Design the front cap of an 80 mm bore air cylinder. It guides the rod, feeds air and locates the cylinder. Datum: mounting face and bore axis; plus is toward the barrel.

- Barrel: 97 mm square, starts at +17, bore 80. Each side has two T-slots, 6.4 mm wide and 4.6 deep, 21 mm either side of its middle; position switches slide into them past the cap.
- Machine: 45 mm bored hole, for a 45 d11 register; four M10 screws on an 82 mm square.
- Rod: 20 f7; its spanner flats reach back to -21. Two bushes 20 x 23 x 15 and a 20 x 26 seal guide and seal it.
- Piston at full stroke: a tube, 40 outside and 31 inside, reaches +6.6; the web inside it stops at +22.5.
- A rubber stop ring fills 56 to 76.4 mm diameter, from +5.5.
- Seals: an 82 x 2 O-ring against the barrel's end, and a floating 40 x 48 x 3 cushion seal round the piston's tube.
- Eight M5 screws at (±28.7, ±42.2) and swapped; heads 8.5 x 4, below the face.
- G1/8 port and a 6 mm cushion needle on one side.
- Loads: up to 14 bar; 98 N across the rod, 111 mm out.
- 5,000 a year.

The side load decides the shape. Two bushes end to end spread it over 30 mm, but only part of that fits behind the mounting face. The cap therefore grows a boss 19 mm forward, clear of the spanner flats, and a hub back to +20.7. The hub is at most 29 mm across where it nests in the piston's 31 mm tube, and it stops 1.8 mm short of the web.

The boss is turned to 44.84 mm, the middle of 45 d11, over its first 5 mm. Ahead of that it narrows to 42.6 mm.

Ring-shaped pockets and 5,000 a year suit die casting in A380, with 1.2° of draft outside and 3° on the cores. A rib crosses the stop ring's pocket and carries the air passages from port and needle. Small cored pockets thin the heavy places. Screw heads sit 5.5 mm deep, so they stay 1.5 mm below the face.

The model, in FreeCAD:

```python
"""Bossed front cap."""

import math

import FreeCAD as App
import Part
from FreeCAD import Vector

BORE = 80
CAP = 17
HALF = 48.5  # half the barrel's width
MOUNT = 41  # half the UNITOP hole square
MOUNT_D = 10
SLOT_AT = 21
SLOT_DEPTH = 4.6
SLOT_WIDTH = 6.4
VEE_AT, VEE_DEPTH = 33.7, 3
SCREW_AT = (28.7, 42.2)
CAP_HALF, CAP_DRAFT = 48.3, 1.2
NOTCH_WIDTH = SLOT_WIDTH + 0.2  # a switch slides through the cap into its slot
FIELD_DEPTH, FIELD_R = 0.5, 0.4
FIELD_EDGE = [(19.5, 52, 0), (19.5, 36.6, 4), (22.3, 32.5, 4), (22.3, 28.3, 3), (18.5, 24.5, 1)]
DISC_D = 47
SCREW_POCKET_R, SCREW_SEAT, POCKET_DRAFT = 6.3, 5.5, 5
RECESS_AT, RECESS_R, RECESS_DEPTH, MOUNT_MOUTH = 39, 6.3, 2.5, 10.6
BOSS_D = 45 - 0.16  # ISO 15552 centring diameter, turned to the middle of d11
BOSS_H, BOSS_PILOT, BOSS_NOSE_D, BOSS_R, BOSS_COLLAR = 19, 5, 42.6, 2.5, 0.2
SPIGOT_D, SPIGOT_BORE, SPIGOT_H, SPIGOT_EDGE = 79.94, 77.2, 2.2, 0.2
GLAND_IN, GLAND_OUT, GLAND_DEPTH = 80.2, 85.4, 1.55
GALLERY_CORE, GALLERY_MOUTH, GALLERY_FLOOR, HUB_D = 39.8, 44, 4.5, 29
GALLERY_D, GALLERY_END = 41, 5.5  # bored close round the cushion spigot, so that the seal's whole heel is backed
CUSHION_GROOVE_D, CUSHION_GROOVE = 48.4, (12.3, 15.8)
POCKET_IN, POCKET_OUT, POCKET_FLOOR = 56, 76.4, 5.5
BEAD_GROOVE_D, BEAD_GROOVE_AT, BEAD_GROOVE_W = 77.8, 13.9, 1.2
BRIDGE, BRIDGE_TOP = (-15, 12), 13.5
SCREW_HOLE = 5.4
CHAMFER = 0.4
CORE_DRAFT, CORE_R, SMALL_CORE_FLOOR = 3, 1, 7
BRIDGE_CORE = [(-4.4, 26, 1.8), (0.2, 26, 1.8), (0.2, 36.8, 1.8), (-4.4, 36.8, 1.8)]
PAD_CORE = [(-16.2, 46.9, 1.5), (-16.2, 40.9, 1.3), (0, 45.6, 43.7), (16.2, 40.9, 1.3), (16.2, 46.9, 1.5)]
PORT_CORE = [(12.6, 46.5, 1.5), (12.6, 42, 1.5), (16.3, 40.6, 1.3), (16.3, 46.5, 1.5)]
CORNER_CORE = [(25.3, 36.6, 1.5), (36.6, 25.3, 1.5), (37.4, 34, 2), (34, 37.4, 2)]
NOTCH_CORE_AT, TOP_CORE_AT, CORE_PIN_D = (21.6, 40.1), (-2, 45.3), 3.4
BOSS_CORE_FLOOR = -12
NOSE_BORE, NOSE_LIP, NOSE_LEAD, ROD_GROOVE_D, ROD_GROOVE_W = 21.5, 1.2, 0.5, 26, 3.8
BUSH_D = 23
BUSH_LENGTH = 15
BUSH_AT = NOSE_LIP + ROD_GROOVE_W + 0.7  # from the nose, here at -19; the two bushes run from -13.3 to +16.7 and end inside the hub
HUB_TOP = BUSH_AT + BUSH_LENGTH
PORT_Z, PORT_AT, NEEDLE_AT = 7.5, 6, -10
PORT_D = 9.73
PORT_DRILL = 8.8
PORT_FACE_D, PORT_FACE = 15, 47.5  # the sealing face of ISO 1179-1
PORT_THREAD, PORT_DEPTH, PASSAGE_D = 8, 10.5, 5.8
RING_D = 10
RING_FLOOR = 43.9
RING_DRILL = 9.5
RING_THREAD_END = RING_FLOOR + 0.8
NEEDLE_BORE, NEEDLE_BORE_FLOOR = 8.5, 37.8  # the floor stops the collar 0.4 past the seat, and spares the cone
NEEDLE_D = 6
NEEDLE_DRILL = 5.5
NEEDLE_THREAD_END = 28
NEEDLE_SEAT = 22.5
THROAT_D = 3
BLEED_D, BLEED_AT = 2, 24
PASSAGE_END = 15.5  # the drills' points end in the gallery
DRILL_POINT = 140
SLEEVE_D = 40

ORIGIN, X_AXIS, Z_AXIS = Vector(0, 0, 0), Vector(1, 0, 0), Vector(0, 0, 1)


def slope(degrees):
    return math.tan(math.radians(degrees))


def outline(corners, z=0, inset=0):
    """A wire at height z through corners (u, v), or (u, v, radius) where they are rounded.

    An inset draws it inward; its corners then run counterclockwise.
    """
    points, turns = [Vector(c[0], c[1], z) for c in corners], []
    for k, corner in enumerate(corners):
        here, radius = points[k], sum(corner[2:])
        back = (points[k - 1] - here).normalize()
        ahead = (points[(k + 1) % len(points)] - here).normalize()
        half = back.getAngle(ahead) / 2
        middle = (back + ahead).normalize()
        if inset:
            inward = inset if ahead.cross(back).z > 0 else -inset
            here = here + middle * (inward / math.sin(half))
            if radius:
                radius -= inward
        if radius:
            reach = radius / math.tan(half)
            bulge = middle * (radius * (1 / math.sin(half) - 1))
            turns.append([here + back * reach, here + bulge, here + ahead * reach])
        else:
            turns.append([here])
    edges = []
    for k, turn in enumerate(turns):
        edges.append(Part.LineSegment(turns[k - 1][-1], turn[0]).toShape())
        if len(turn) == 3:
            edges.append(Part.Arc(*turn).toShape())
    return Part.Wire(edges)


def upright(corners):
    """A face in the XZ plane from its corners (x, z)."""
    return Part.Face(outline(corners)).rotated(ORIGIN, X_AXIS, 90)


def turned(corners):
    """A round piece from its half section (radius, z)."""
    return upright(corners).revolve(ORIGIN, Z_AXIS, 360)


def tapered(corners, z, height, taper):
    """A solid with its full outline at z, narrowing toward z + height."""
    far = outline(corners, z + height, abs(height) * slope(taper))
    return Part.makeLoft([outline(corners, z), far], True, True)


def ring(outer_d, inner_d, z, height):
    outer = Part.makeCylinder(outer_d / 2, height, Vector(0, 0, z))
    return outer.cut(Part.makeCylinder(inner_d / 2, height, Vector(0, 0, z)))


def all_round(eighth, corner=()):
    """Mirrors and turns an eighth of an outline, from the middle of the top toward the right, into the whole."""
    quarter = [*eighth, *corner, *[(c[1], c[0], *c[2:]) for c in reversed(eighth)]]
    whole = []
    for _ in range(4):
        whole += quarter
        quarter = [(c[1], -c[0], *c[2:]) for c in quarter]
    return whole[::-1]


SCREWS = all_round([SCREW_AT])
MOUNTS = all_round([], [(MOUNT, MOUNT)])


def vee(half, rib_radius, lug_radius):
    """The groove between a screw's rib and the corner lug."""
    return [(VEE_AT - VEE_DEPTH, half, rib_radius), (VEE_AT, half - VEE_DEPTH, 1), (VEE_AT + VEE_DEPTH, half, lug_radius)]


def recess(radius):
    return turned([(0, 0), (radius, 0), (radius - RECESS_DEPTH * slope(POCKET_DRAFT), RECESS_DEPTH, 0.6), (0, RECESS_DEPTH)])


def slot(x, radius, z):
    """The outline of a screw's pocket, open to the side of the cap."""
    low, high = SCREW_AT[1], SCREW_AT[1] + 2 * SCREW_POCKET_R
    a, b = Vector(x - radius, low, z), Vector(x + radius, low, z)
    c, d = Vector(x + radius, high, z), Vector(x - radius, high, z)
    return Part.Wire([
        Part.Arc(a, Vector(x, low - radius, z), b).toShape(),
        Part.LineSegment(b, c).toShape(),
        Part.Arc(c, Vector(x, high + radius, z), d).toShape(),
        Part.LineSegment(d, a).toShape(),
    ])


def screw_pocket(x):
    end = SCREW_POCKET_R - SCREW_SEAT * slope(POCKET_DRAFT)
    pocket = Part.makeLoft([slot(x, SCREW_POCKET_R, 0), slot(x, end, SCREW_SEAT)], True, True)
    return pocket.makeFillet(0.8, [e for e in pocket.Edges if e.CenterOfMass.z > SCREW_SEAT - 0.01])


def cap_outside():
    """A cap as the fixed half of its die forms it: z = 0 is the mounting face, z = CAP the joint face."""
    left, right, floor = SLOT_AT - NOTCH_WIDTH / 2, SLOT_AT + NOTCH_WIDTH / 2, CAP_HALF - SLOT_DEPTH
    notch = [(left, CAP_HALF, 1), (left, floor, 0.8), (right, floor, 0.8), (right, CAP_HALF, 2)]
    corners = all_round(notch + vee(CAP_HALF, 4, 6), [(CAP_HALF, CAP_HALF, CAP_HALF - MOUNT)])
    cap = tapered(corners, CAP, -CAP, CAP_DRAFT)
    # The corner lands and the centre disc stand proud of a cross-shaped field
    cap = cap.cut(tapered(all_round(FIELD_EDGE), 0, FIELD_DEPTH, 20))
    r = BOSS_D / 2
    collar = [(DISC_D / 2 + 1.5, FIELD_DEPTH + 1), (DISC_D / 2 + BOSS_COLLAR, BOSS_COLLAR)]
    pilot = [(r, BOSS_COLLAR, 0.4), (r, -BOSS_PILOT), (r - CHAMFER, -BOSS_PILOT - CHAMFER)]
    nose = [*collar, *pilot, (BOSS_NOSE_D / 2, -BOSS_H, BOSS_R), (0, -BOSS_H)]
    cap = cap.fuse(turned([(0, FIELD_DEPTH + 1), *nose])).removeSplitter()
    screw_pockets = [screw_pocket(-SCREW_AT[0]), screw_pocket(SCREW_AT[0])]
    cap = cap.cut([pocket.rotated(ORIGIN, Z_AXIS, angle) for angle in (0, 90, 180, 270) for pocket in screw_pockets])
    # A recess round each mounting hole leaves a rim at the corner
    cap = cap.cut([recess(RECESS_R).translated(Vector(x, y, 0)) for x, y in all_round([], [(RECESS_AT, RECESS_AT)])])
    cap = cap.removeSplitter()
    cap = cap.cut([recess(MOUNT_MOUTH / 2).translated(Vector(x, y, 0)) for x, y in MOUNTS])
    cap = cap.removeSplitter()
    # The field blends into the four sides
    field = [e for e in cap.Edges if isinstance(e.Curve, Part.Line)
             and abs(e.CenterOfMass.z - FIELD_DEPTH) < 0.01 and e.Length > SLOT_AT]
    return cap.makeFillet(FIELD_R, field)


def bridge(left, right, top):
    """The rib that carries the port's and the needle's passages across the buffer's pocket."""
    low = POCKET_FLOOR - 1
    foot = (top - low) * slope(CORE_DRAFT)
    section = upright([(left - foot, low), (right + foot, low), (right, top, CORE_R), (left, top, CORE_R)])
    return section.extrude(Vector(0, BORE / 2, 0))


def small_core(corners):
    """A drafted pocket that thins a heavy place, from its outline on the joint face."""
    core = tapered(corners, CAP, SMALL_CORE_FLOOR - CAP, CORE_DRAFT)
    return core.makeFillet(0.6, [e for e in core.Edges if e.CenterOfMass.z < SMALL_CORE_FLOOR + 0.01])


def cap_cores():
    """The hollows that the moving half of the die forms and that stay as cast."""
    top, lean = HUB_TOP, slope(CORE_DRAFT)
    r, tip = CORE_PIN_D / 2, CORE_PIN_D / 2 - (CAP - SMALL_CORE_FLOOR) * lean
    pin = turned([(0, SMALL_CORE_FLOOR), (tip, SMALL_CORE_FLOOR, 0.6), (r, CAP), (0, CAP)])
    # The buffer's pocket
    deep = (CAP - POCKET_FLOOR) * lean
    pocket = turned([(POCKET_IN / 2, CAP), (POCKET_IN / 2 + deep, POCKET_FLOOR), (POCKET_OUT / 2 - deep, POCKET_FLOOR), (POCKET_OUT / 2, CAP)])
    pocket = pocket.cut(bridge(*BRIDGE, BRIDGE_TOP))
    pocket = pocket.makeFillet(CORE_R, [e for e in pocket.Edges if e.CenterOfMass.z < POCKET_FLOOR + 0.01])
    cores = [pocket]
    # The gallery that the cushion spigot enters, and the room inside the centring spigot
    low, seat = BOSS_CORE_FLOOR, CUSHION_GROOVE[0] + CHAMFER
    deep = (GALLERY_FLOOR - low) * lean
    hub = HUB_D / 2 - (top - GALLERY_FLOOR) * lean
    wall = [(GALLERY_CORE / 2 - deep, low, CORE_R), (GALLERY_CORE / 2 + (seat - GALLERY_FLOOR) * lean, seat, 0.6),
            (GALLERY_MOUTH / 2 - (CAP - seat) * lean, seat, 0.6), (GALLERY_MOUTH / 2, CAP, 0.6)]
    cores.append(turned([(hub, top), (HUB_D / 2 + deep, low, CORE_R), *wall,
                         (SPIGOT_BORE / 2, CAP, 0.4), (SPIGOT_BORE / 2 + (top - CAP) * 2 * lean, top)]))
    # Pockets thin the bridge, and the rim outside the O-ring
    cores += [small_core(corners) for corners in (BRIDGE_CORE, PORT_CORE)]
    cores += [small_core(CORNER_CORE).rotated(ORIGIN, Z_AXIS, angle) for angle in (0, 90, 180, 270)]
    cores += [small_core(PAD_CORE).rotated(ORIGIN, Z_AXIS, angle) for angle in (90, 180, 270)]
    cores += [pin.translated(Vector(x, y, 0)) for x, y in [*all_round([NOTCH_CORE_AT]), TOP_CORE_AT]]
    # Holes for the cap screws
    length = CAP - SCREW_SEAT
    cores += [Part.makeCone(SCREW_HOLE / 2, SCREW_HOLE / 2 + length * lean, length, Vector(x, y, SCREW_SEAT)) for x, y in SCREWS]
    return cores


def port_hole():
    r, top, floor = PORT_D / 2, HALF, PORT_FACE - PORT_DEPTH
    cone = floor - (PORT_DRILL - PASSAGE_D) / 2 / slope(DRILL_POINT / 2)
    return turned([
        (0, top), (PORT_FACE_D / 2, top), (PORT_FACE_D / 2, PORT_FACE), (r + 0.2, PORT_FACE), (r, PORT_FACE - 0.2), (r, PORT_FACE - PORT_THREAD),
        (PORT_DRILL / 2, PORT_FACE - PORT_THREAD), (PORT_DRILL / 2, floor), (PASSAGE_D / 2, cone),
        (PASSAGE_D / 2, PASSAGE_END), (0, PASSAGE_END)])


def needle_hole():
    room = NEEDLE_SEAT + (NEEDLE_DRILL - THROAT_D) / 2 / slope(DRILL_POINT / 2)
    return turned([
        (0, HALF), (RING_D / 2, HALF), (RING_D / 2, RING_THREAD_END), (RING_DRILL / 2, RING_THREAD_END), (RING_DRILL / 2, RING_FLOOR),
        (NEEDLE_BORE / 2 + 0.3, RING_FLOOR), (NEEDLE_BORE / 2, RING_FLOOR - 0.5),
        (NEEDLE_BORE / 2, NEEDLE_BORE_FLOOR), (NEEDLE_D / 2, NEEDLE_BORE_FLOOR), (NEEDLE_D / 2, NEEDLE_THREAD_END),
        (NEEDLE_DRILL / 2, NEEDLE_THREAD_END), (NEEDLE_DRILL / 2, room), (THROAT_D / 2, NEEDLE_SEAT),
        (THROAT_D / 2, PASSAGE_END - 1), (0, PASSAGE_END - 1)])


def on_top(shape, x):
    """Places a hole on the ports' side of a cap, with its z pointing out of the cap."""
    return shape.rotated(ORIGIN, X_AXIS, -90).translated(Vector(x, 0, PORT_Z))


def rod_way():
    """The half section of a front cap's bore: lead-in, lip and groove of the rod seal, stop and seat of the bushes."""
    nose = -BOSS_H
    r, seat, groove, stop = NOSE_BORE / 2, BUSH_D / 2, nose + NOSE_LIP, nose + BUSH_AT
    return [(0, nose), (r + NOSE_LEAD, nose), (r, nose + NOSE_LEAD),
            (r, groove), (ROD_GROOVE_D / 2, groove), (ROD_GROOVE_D / 2, groove + ROD_GROOVE_W), (r, groove + ROD_GROOVE_W),
            (r, stop), (seat, stop), (seat, HUB_TOP - CHAMFER), (seat + CHAMFER, HUB_TOP), (0, HUB_TOP)]


top = CAP + SPIGOT_H
spigot = turned([(0, CAP), (SPIGOT_D / 2, CAP), (SPIGOT_D / 2, top - SPIGOT_EDGE), (SPIGOT_D / 2 - SPIGOT_EDGE, top),
                 (HUB_D / 2, top), (HUB_D / 2, HUB_TOP), (0, HUB_TOP)])
part = cap_outside().fuse(spigot).removeSplitter()
part = part.cut(cap_cores()).removeSplitter()
# The gallery's bore
part = part.cut(ring(GALLERY_D, GALLERY_CORE - 2 * CORE_R, GALLERY_END, CAP - GALLERY_END))
# Grooves of the cushion seal and the O-ring
part = part.cut(ring(CUSHION_GROOVE_D, SLEEVE_D, CUSHION_GROOVE[0], CUSHION_GROOVE[1] - CUSHION_GROOVE[0]))
part = part.cut(ring(GLAND_OUT, GLAND_IN, CAP - GLAND_DEPTH, GLAND_DEPTH))
# Groove for the buffer's bead
part = part.cut(ring(BEAD_GROOVE_D, POCKET_OUT - 2, BEAD_GROOVE_AT, BEAD_GROOVE_W))
part = part.cut(turned(rod_way())).removeSplitter()
# Mounting threads, port, needle's seat, and the bleed hole from the chamber to that seat
part = part.cut([Part.makeCylinder(MOUNT_D / 2, CAP, Vector(x, y, 0)) for x, y in MOUNTS])
part = part.cut(on_top(port_hole(), PORT_AT))
part = part.cut(on_top(needle_hole(), NEEDLE_AT))
part = part.cut(Part.makeCylinder(BLEED_D / 2, CAP - PORT_Z, Vector(NEEDLE_AT, BLEED_AT, PORT_Z)))

result = part.removeSplitter()
Part.show(result)
```
